- When someone pulls a wheel off a gearmotor, the output gear is drawn against the zinc front plate. This part stands between them.
- Datum: the plate's inner face. The gear's face lies 0.4 mm from it, and 0.1 mm of play is wanted on each side.
- A bushing tail, 6.03 mm across, stands out of the plate through the middle. The gear's face begins at 6.3 mm diameter.
- A neighbouring pinion turns with its tips 4.05 mm from the shaft's axis, and comes within 0.2 mm of the plate.
- Pull: 100 N by hand. The gear turns at 350 rpm, greased.
- 200,000 a year.

Of the 0.4 mm between gear and plate, 0.2 mm is play, so the washer is 0.2 mm thick. At that thickness it must be hard to stay flat, and it runs against a hard gear. I blank it from hard spring-steel strip, pierced and cut in one die, then tumbled to take off the burr.

The bore is 6.2 mm, a loose fit round the 6.03 mm tail, which centres it. The outside is 7.6 mm. Even when the washer shifts on the tail, its edge stays about 0.17 mm clear of the pinion's tips.

A 100 N pull spreads over the ring between 6.3 and 7.6 mm, about 14 mm², so the gear presses with 7 MPa. Without the washer, the hard gear would turn directly on the soft zinc.

The part in CadQuery (millimetres):

```python
"""Thrust washer."""

import cadquery as cq

THRUST_D, THRUST_BORE, THRUST_T = 7.6, 6.2, 0.2  # round the bushing's tail: a pull on the shaft goes into the plate

washer = cq.Workplane("XY").circle(THRUST_D / 2).circle(THRUST_BORE / 2).extrude(THRUST_T)

result = washer
```
